A bridge column is a plate 15 mm thick, 120 mm deep and 330 mm high, of aluminium, standing on a deck. It is weak sideways. Design the brace that stands against its outer face.

The belt drive can push the column's top with 300 N to either side; assume this brace and column take it all.

Datum: the corner where the column's outer face meets the deck. The column has clearance holes for three M5 screws, which come from its inner side, at 27, 117 and 207 mm up. The deck has one hole for an M6 screw from below, 45 mm out. All four lie in one upright plane.

A sheet cover closes the space 67 mm out from the column. A sensor lead runs 30 mm behind the screws' plane. 100 a year.

Bare, the column would bend 300 x 330³ / (3 x 69,000 x 33,750) = 1.5 mm at its top. Held up to the screw at 207 mm, only the last 123 mm is free, and that bends 0.08 mm. So the brace must reach past the top screw and be stiff at its foot.

It is milled from 6061 plate, 15 mm thick. The foot is 60 mm wide, which stays 7 mm inside the cover. The outline rises 30 mm straight, then tapers to 22 mm at a height of 225 mm, as the bending moment falls toward the top. Even if the brace took the whole moment at the top screw, where it is 25 mm wide, the stress would be 300 x 123 / (15 x 25² / 6) = 24 MPa, and somewhat more beside the thread.

The three M5 threads in the upright edge are 12 mm deep and the M6 thread in the foot 15 mm, because aluminium needs long threads. The edge holes are drilled in a jig.

The part in build123d (millimetres):

```python
"""Right gusset."""

from build123d import *

DOWN = (0, 0, -1)
LEFT = (-1, 0, 0)
CUT = Mode.SUBTRACT


def grid(firsts, seconds):
    return [(a, b) for a in firsts for b in seconds]


PITCH = {3: 0.5, 4: 0.7, 5: 0.8, 6: 1, 8: 1.25, 10: 1.5}
THREAD_DEPTH = {3: 8, 4: 10, 5: 12, 6: 15}
COLUMN_T = 15
GUSSET_W = 60
GUSSET_FOOT = 45
GUSSET_SCREW_Z = {"right": (27, 117, 207), "left": (27, 77)}


def spots(way, level, points=((0, 0),)):
    """Places on the face that looks along way at that level; the points give the two other coordinates, in order."""
    k = [abs(v) for v in way].index(1)
    return [Location(Plane((*p[:k], level, *p[k:]), x_dir=(0, 1, 0) if k == 0 else (1, 0, 0), z_dir=way)) for p in points]


def outline(corners, plane=Plane.XY):
    """A sketch through corners (x, y) or (x, y, fillet radius)."""
    if sum(a[0] * b[1] - a[1] * b[0] for a, b in zip(corners, [*corners[1:], corners[0]])) < 0:
        corners = corners[::-1]
    with BuildSketch(plane, mode=Mode.PRIVATE) as sketch:
        Polygon(*[c[:2] for c in corners], align=None)
        for x, y, radius in (c for c in corners if len(c) == 3):
            fillet(sketch.vertices().sort_by_distance((x, y, 0))[0], radius)
    return sketch.sketch


def drilled(places, d, depth):
    with Locations(*places):
        Cylinder(d / 2, depth, align=(Align.CENTER, Align.CENTER, Align.MAX), mode=CUT)


def tapped(places, m, through=None, depth=None):
    """A thread at its major diameter; a blind one is drilled three pitches deeper."""
    depth = through or depth or THREAD_DEPTH[m]
    drilled(places, m, depth)
    if not through:
        drilled(places, m - PITCH[m], depth + 3 * PITCH[m])


side = "right"

top = GUSSET_SCREW_Z[side][-1] + 18
with BuildPart() as part:
    extrude(outline([(0, 0), (GUSSET_W, 0), (GUSSET_W, 30), (22, top), (0, top)], Plane.XZ), COLUMN_T / 2, both=True)
    tapped(spots(LEFT, 0, grid([0], GUSSET_SCREW_Z[side])), 5)
    tapped(spots(DOWN, 0, [(GUSSET_FOOT, 0)]), 6)

result = part.part
```
